Design the end piece that joins a robot's upper-arm tube to a joint housing. There is one at each end, so 8,000 a year.

Take the housing's port face as zero. The port is 115 mm across and has a recess Ø111 H8, 2 mm deep. In it stand ten M4 hexagon screws on a 100 mm circle, at 18° and every 36°, with 8 mm washers, already screwed in to two turns short of tight. Head and washer together are 3.6 mm high. A 3 mm guide pin stands at 0° on the same circle.

The piece must go on over these screws. They are then tightened from the side, with the tube in place, by a spanner 4 mm thick. A rubber band 2.2 mm thick and 10.1 wide will close the opening.

The tube starts at 27 mm. It is 86 mm outside and bored to 81 for 21 mm, with a 5 mm radial pin at 37 mm, also at 0°. Wires pass through the middle.

When a brake catches, the joint sees 320 N m, in bending or in twist. Expect splash.

Loose screws and access only from the side lead to a twist-in flange. Ten keyholes of 8.6 mm pass the washers, then narrow to 4.5 mm slots. An 8° turn brings the screws home, and a groove for the guide pin allows only one position.

Behind the 4.6 mm flange the piece narrows to an 88.4 mm waist, which leaves a gap of 5.2 mm for the spanner. The waist's wall is 4 mm. In bending the weakest round section is the root of the spigot, 80.92 over 75 mm: 320,000 / 13,600 mm³ = 24 MPa. In twist, friction on the face holds 10 × 5,000 N × 0.15 × 0.05 m = 375 N m, with the screws at 5 kN each.

A groove 9 mm wide and 1.5 deep takes the band, squeezed sideways. From there the outside flares down to the tube. A spigot of 80.92 mm, 20 mm long, is bonded into it, with a hole for the radial pin.

All this is round except the slots, so it is turned from thick 6061-T6 tube, slotted on the mill and anodised, with the clamped faces left bare.

The model, in build123d:

```python
"""Upper collar."""

import math
from build123d import *

CLEAR = {2: 2.4, 3: 3.4, 4: 4.5, 5: 5.5, 6: 6.6}
LEAD, EDGE = 0.5, 0.3  # lead-in chamfer, broken edge
BOND = 0.08
LINK_PLAY, RELIEF, LAND_H = 0.08, 0.2, 0.6  # a twist-in flange bears on its face, so its rim stands off; its screws sit on a raised land
PIN_HEAD_H = 2.2
PIN_LIFT, PIN_CLEAR = 0.4, 0.7  # released, the head stands off the housing and off the brake ring
SPRING_FITTED = 7  # the pin's spring, with the brake released
LINING_T, LINING_FRICTION, SHIM_T = 0.5, 0.35, 0.5
NOSE_L = 5.5
HUB_H = 6
DISC_T = 1
MAGNET_T = 1.5
READER_H = 0.9
READER_GAP = (2.6, 0.5)
PLATE_T, BOARD_LIFT, BOARD_T = 2, 3, 1.6
CARRIER_T, CARRIER_BENDS = 0.8, (2, 1.6)  # the motor seal's drawn carrier: inner radii at its flange and at its floor
LOW_STANDOFF = 18
PRELOAD_H = 1
STRETCH, BAND_SQUEEZE = 1, 0.11  # rubber rings are made smaller across than their seats, and the bands of fixed seams wider


class Flange:
    """Sizes of a twist-in connection: hexagon screws in keyholes, which an open-ended spanner 4 thick reaches through a gap round the flange's waist."""

    def __init__(self, **sizes):
        self.__dict__.update(sizes)
        s = self
        s.land = s.rim_t + LAND_H
        s.flange_t = s.pilot_h + s.land
        s.link_grip = s.link_screw - s.washer_t - s.flange_t


class Module(Flange):
    """Sizes of a joint module. Z is its axis, with the output toward -Z and the cap toward +Z; the side port looks along +X."""

    def __init__(self, **sizes):
        super().__init__(**sizes)
        s = self
        s.r, s.port_r = s.d / 2, s.port_d / 2
        s.face_z, s.back_z, s.land_z = -s.out - s.pilot_h, -s.out + s.rim_t, -s.out + s.land
        s.end_z = s.land_z + s.spanner_gap
        s.cover_z = s.back_z + s.cover_w
        s.ring_z, s.brim_z = s.gear_z + s.spline_h, s.gear_z + s.gear_h
        s.seat_z = s.brim_z + CARRIER_T
        s.cam_z, s.collar_z = s.ring_z + 1, s.brim_z - CARRIER_BENDS[0]
        s.stack_z = s.seat_z + 0.5 + s.winding
        s.wall_z = s.stack_z + s.stack + s.winding + 1
        s.shaft_d, s.bearing_d, s.bearing_w = s.bearing_size
        s.floor_z = s.gear_z - s.bearing_w - PRELOAD_H
        s.pocket_z = s.floor_z - EDGE - s.front_seal[1]
        s.foot_z = s.pocket_z + 0.5
        s.nut_z = s.face_z - s.axle_boss
        s.tip_z = s.nut_z - s.axle_nut[1] - s.axle_pitch
        s.boss_z = s.wall_z + s.bearing_w + s.wall / 2
        s.clip_z = s.boss_z + 0.6
        s.star_z = s.clip_z + s.clip_t + s.thrust_t + LINING_T
        s.spring_z = s.star_z + s.star_t + LINING_T + s.thrust_t
        s.top_clip_z = s.spring_z + s.spring_h + SHIM_T
        s.slip = round(LINING_FRICTION * s.spring_force * (s.lining_d + s.shaft_d) / 2000, 2)  # N m, on both linings together
        s.hub_z = s.top_clip_z + s.clip_t + 0.3
        s.disc_z = s.hub_z + HUB_H
        s.board_z = s.disc_z + DISC_T + READER_GAP[0] + READER_H
        s.magnet_z = s.board_z - READER_H - READER_GAP[1] - MAGNET_T
        s.plate_z = s.board_z - BOARD_LIFT - PLATE_T
        s.post_z = s.plate_z - LOW_STANDOFF
        s.well_z = s.board_z + BOARD_T + s.top_standoff + s.cap_wall
        s.stroke = s.star_t + 1
        s.nose_z = s.plate_z + PLATE_T - NOSE_L
        s.guide_z = s.star_z - PIN_CLEAR - PIN_HEAD_H - PIN_LIFT
        s.pin_bore, s.pin_spot = s.pin_guide + SPRING_FITTED, s.pin_head + 1
        s.cam_seat_z = s.gear_z + 1 + s.cam_m
        s.out_seat_z = s.ring_z + s.out_grip - s.out_screw
        s.mouth = Pos(s.port, 0, 0) * Rot(0, 90, 0)  # the side port's seam, Z outward
        s.seam = Pos(0, 0, -s.out)  # the output's seam


M4_LINK = dict(m=4, link_af=7, link_head=2.8, washer_d=8, washer_t=0.8, keyhole=8.6, spanner_gap=5.2, link_torque=4)
LARGE = Module(
    name="Large", d=118, port_d=115, out=69.35, port=66.5, shoulder_z=-57.8, blend=(4, 38),
    rim_z=43.3, rim_slope=17, cap_top=73, cap_edge=11, cap_taper=3, cap_wall=2.4, cap_rib=20,
    flange_d=116.5, rim_t=2, cover_w=3.5, port_screw=(108, 8),
    # the connection between modules: ten M4 in twist-in slots
    **M4_LINK, links=10, link_circle=100, link_screw=12, twist=8, pilot_d=111, pilot_h=2, waist_d=88.4, neck_d=114, guide_d=3, guide_l=8,
    # hat-type strain wave gear of size 25 with its crossed roller bearing
    size=25, gear_d=110, gear_z=-59, gear_h=34, brim=3.3, spline_d=85, spline_h=10, cup_d=62.6, race_d=92,
    bolts=12, out_bolts=16, bolt_phase=15, fixed_circle=102, out_circle=77, fixed_screw=32, out_screw=25, out_grip=7.5, grease_r=26,
    cam_m=3, cam_circle=33.5, cam_screw=12, cam_bore=27,
    # lip seals on the output flange, on the shaft's collar and on its front end; the last two as (outside, width)
    seal_d=90, seal_w=8, collar_d=40, motor_seal=(47, 4), front_seal=(32, 4),
    # housing, motor and shaft
    wall=4, bulkhead=6.2, port_depth=37, post_r=49, pin_r=44, stator_d=76, stator_bore=46, stack=24, winding=4.5, rotor_bore=28,
    bearing="6805", bearing_size=(25, 37, 7), race_split=28.8, shaft_bore=21, flats=24,
    # the axle, its nut as (across flats, height) and the bush in its mouth as (bore, length, flange)
    axle_d=20, axle_bore=14, axle_m=18, axle_pitch=1, axle_boss=5, axle_nut=(22, 3), bush=(12, 7, 20), grommet_d=13, bundle=4,
    # brake, encoders and board
    clip_t=1.2, groove_d=23.9, shim_d=35, thrust_t=1.5, lining_d=36, star_t=2, lobe_root=9, lobe_fillet=8,
    pin_d=5, pin_head=10, pin_guide=17, pin_rib=4, pin_boss=10, solenoid=(13, 18), solenoid_force=(0.9, 2),  # N, warm: at the start of its stroke, and holding
    pin_spring=dict(wire=0.35, outer=4.5, active_coils=9, free_length=12),  # 0.48 N engaged, 1.2 N released
    spring_d=34, spring_t=0.6, spring_h=2, spring_force=200,
    hub_d=38, disc_d=50, magnet_d=34.5, pole_w=1.5, reader="iC-MU150", top_standoff=18, board_d=106, notch_r=46, tab_head=(9, 9),
    rated=87, peak=150, torque_constant=0.12, motor_amps=12, cover_finish="#2b2b2b plastic",
    grams=dict(flexspline=115, spline=185, generator=150, outer=415, inner=475, stator=540, rotor=185, solenoid=16))
TUBE_WALL = 2.5
SPIGOT = 20
SPIGOT_WALL = 3
TUBE_PIN_D, TUBE_PIN_L = 5, 8  # one at each collar sets the axes parallel, and backs up the glue


class Collar:
    """A tube's end piece: a twist-in flange, a groove for the screw heads under a rubber band, and a flare down to the tube."""

    def __init__(self, joint, d, tube_d, band, flare, web, pin_angle=0):
        self.joint, self.d, self.tube_d, self.band, self.flare, self.web = joint, d, tube_d, band, flare, web
        self.length = joint.rim_t + band + flare
        self.pin = Rot(0, 0, pin_angle) * Pos(tube_d / 2, 0, self.length + SPIGOT / 2) * Rot(0, 90, 0)  # on the tube's skin, Z outward


UPPER_COLLAR = Collar(LARGE, d=115, tube_d=86, band=9, flare=16, web=9)
BAND_T = 1.5


def polar(r, angle, z=0):
    return Vector(r * math.cos(math.radians(angle)), r * math.sin(math.radians(angle)), z)


def half_section(*points):
    """The section of a round piece, from (radius, z) corners; a third number chamfers that corner."""
    corners = []
    for before, here, after in zip(points[-1:] + points[:-1], points, points[1:] + points[:1]):
        at = Vector(*here[:2])
        corners += [at + (Vector(*other[:2]) - at).normalized() * here[2] for other in (before, after)] if len(here) > 2 else [at]
    return Face(Wire.make_polygon([(c.X, 0, c.Y) for c in corners]))


def turned(*points):
    with BuildPart() as piece:
        revolve(half_section(*points), Axis.Z)
    return piece.part


def ring(bore, d, z, height):
    return turned((bore / 2, z), (d / 2, z), (d / 2, z + height), (bore / 2, z + height))


def link_angles(s):
    return [(k + 0.5) * 360 / s.links for k in range(s.links)]


def twist_slots(s, z):
    """Keyholes for the preset screws, and the guide groove that lets the flange in one way only."""
    r = s.link_circle / 2
    arc = lambda a: Edge.make_three_point_arc(*[polar(r, a + k * s.twist / 2) for k in range(3)])
    with BuildSketch(Plane.XY.offset(z)) as slots:
        for a in link_angles(s):
            SlotArc(arc(a), CLEAR[s.m])
            with Locations(polar(r, a + s.twist)):
                Circle(s.keyhole / 2)
        SlotArc(arc(0), s.guide_d + 0.3)
    return slots.sketch


def collar(c):
    s, r, tube = c.joint, c.d / 2, c.tube_d / 2
    waist, pilot, spigot = s.waist_d / 2, (s.pilot_d - LINK_PLAY) / 2, tube - TUBE_WALL - BOND / 2
    gap, band, end = s.land + s.spanner_gap, s.rim_t + c.band, c.length + SPIGOT
    flare = [(r, band + 2), (tube, c.length - 1)] if r > tube else []
    with BuildPart() as piece:
        revolve(half_section((waist - 4, -s.pilot_h, LEAD), (pilot, -s.pilot_h, EDGE), (pilot, RELIEF), (r, RELIEF, EDGE), (r, s.rim_t),
                             (r - BAND_T, s.rim_t), (r - BAND_T, s.land), (waist, s.land), (waist, gap), (r - BAND_T, gap),
                             (r - BAND_T, band), (r, band), *flare, (tube, c.length), (spigot, c.length), (spigot, end, LEAD),
                             (tube - TUBE_WALL - SPIGOT_WALL, end, LEAD), (tube - TUBE_WALL - SPIGOT_WALL, gap + c.web), (waist - 4, gap + c.web)), Axis.Z)
        extrude(twist_slots(s, -s.pilot_h), amount=s.flange_t, dir=(0, 0, 1), mode=Mode.SUBTRACT)
        with Locations(c.pin):
            Hole(TUBE_PIN_D / 2, TUBE_PIN_L)
    return piece.part


def band(c):
    width = round(c.band / (1 - BAND_SQUEEZE), 1)
    return ring(c.d - 2 * BAND_T - STRETCH, c.d + 0.4, c.joint.rim_t + (c.band - width) / 2, width)


result = collar(UPPER_COLLAR)
```
